A small servo motor needs its pinion. Heights are from the end that goes onto the shaft first.

- The motor's shaft is 1.5 mm across, with a straight knurl over its last 2 mm, and ends at z 2 mm.
- The pinion drives a brass wheel of 50 teeth, module 0.3, 20°, shift -0.3, at 9 mm centres, z 0.3 to 1.3 mm. The reduction is 5:1.
- With the pinion on, the motor is pushed up through a 5 mm bore whose closed end lies at z 2.3 mm.
- Stall torque is 3.5 mN·m; free speed is 15,500 rpm, with hard reversals many times a second.
- It must not creep or slip on the shaft in the life of the servo, and has to go on with a hand press.
- 60,000 pieces a year.

For 5:1 against 50 teeth the pinion has 10. So few teeth are weak at the root, and a shift of +0.3, the partner of the wheel's -0.3, thickens them. The tip diameter is 3.78 mm, which passes the 5 mm bore with 0.6 mm a side.

The force is only 3.5 / 1.5 = 2.3 N, so hardened steel is not needed. Brass C360 also lets the shaft's knurl bite: the bore is 1.45 mm on a 1.5 mm shaft, and the ridges cut their own grooves, which lock it against reversals. About 0.5 mm of metal stays between bore and tooth root.

It is turned from rod, drilled and hobbed. A 0.1 mm lead-in at the lower end starts it straight on the shaft.

At 2 mm it covers the knurl's whole length and overlaps the 1 mm wheel on both sides, so small errors in height do not matter. It ends 0.3 mm below the closed end of the bore.

CAD program (CadQuery, mm):

```python
"""Motor pinion."""

import math
import cadquery as cq

FIRST_SHIFT = 0.3
PRESSURE_ANGLE = 20
BACKLASH = 0.015


class Teeth:
    def __init__(self, module, count, shift, angle, width, backlash=BACKLASH):
        self.module = module
        self.count = count
        self.shift = shift
        self.angle = angle
        self.width = width
        self.backlash = backlash


MOTOR_PINION = Teeth(0.3, 10, FIRST_SHIFT, PRESSURE_ANGLE, 2)
EDGE_BREAK = 0.1
MOTOR_PINION_BORE = 1.45


def tip_d(teeth):
    return teeth.module * (teeth.count + 2 + 2 * teeth.shift)


def tooth_gaps(teeth):
    """The gaps between involute teeth, 2.25 modules deep, with a tooth on +x."""
    angle = math.radians(teeth.angle)
    pitch_r = teeth.module * teeth.count / 2
    base_r = pitch_r * math.cos(angle)
    root_r = tip_d(teeth) / 2 - 2.25 * teeth.module
    outer_r = tip_d(teeth) / 2 + 0.15 * teeth.module
    thick = teeth.module * (math.pi / 2 + 2 * teeth.shift * math.tan(angle)) - teeth.backlash
    middle = math.pi / teeth.count

    def flank(r, side):
        roll = math.acos(min(base_r / r, 1))
        half = middle - thick / (2 * pitch_r) - (math.tan(angle) - angle) + (math.tan(roll) - roll)
        return r * math.cos(middle + side * half), r * math.sin(middle + side * half)

    foot_r = root_r + 0.22 * teeth.module  # below this the root is rounded
    radii = [base_r + (outer_r - base_r) * (k / 4) ** 1.5 for k in range(5)]
    gap = (
        cq.Workplane("XY")
        .moveTo(*flank(foot_r, -1))
        .lineTo(*flank(base_r, -1))
        .spline([flank(r, -1) for r in radii[1:]], includeCurrent=True)
        .threePointArc(flank(outer_r, 0), flank(outer_r, 1))
        .spline([flank(r, 1) for r in radii[-2::-1]], includeCurrent=True)
        .lineTo(*flank(foot_r, 1))
        .threePointArc(flank(root_r, 0), flank(foot_r, -1))
        .close()
        .extrude(teeth.width)
        .val()
    )
    return (
        cq.Workplane("XY")
        .polarArray(0, 0, 360, teeth.count)
        .eachpoint(lambda loc: gap.moved(loc), True)
    )


def gear_blank(outline):
    """A turned blank: outline is its half section as (radius, z) corners."""
    return cq.Workplane("XZ").polyline(outline).close().revolve(360, (0, 0, 0), (0, 1, 0))


def rim(teeth, z=0):
    """The corners of a blank's toothed rim from z upward, with both edges broken."""
    r, top = tip_d(teeth) / 2, z + teeth.width
    return [(r - EDGE_BREAK, z), (r, z + EDGE_BREAK), (r, top - EDGE_BREAK), (r - EDGE_BREAK, top)]


teeth = MOTOR_PINION
bore = MOTOR_PINION_BORE

result = gear_blank(
    [(bore / 2, EDGE_BREAK), (bore / 2 + EDGE_BREAK, 0), *rim(teeth), (bore / 2, teeth.width)]
).cut(tooth_gaps(teeth))
```
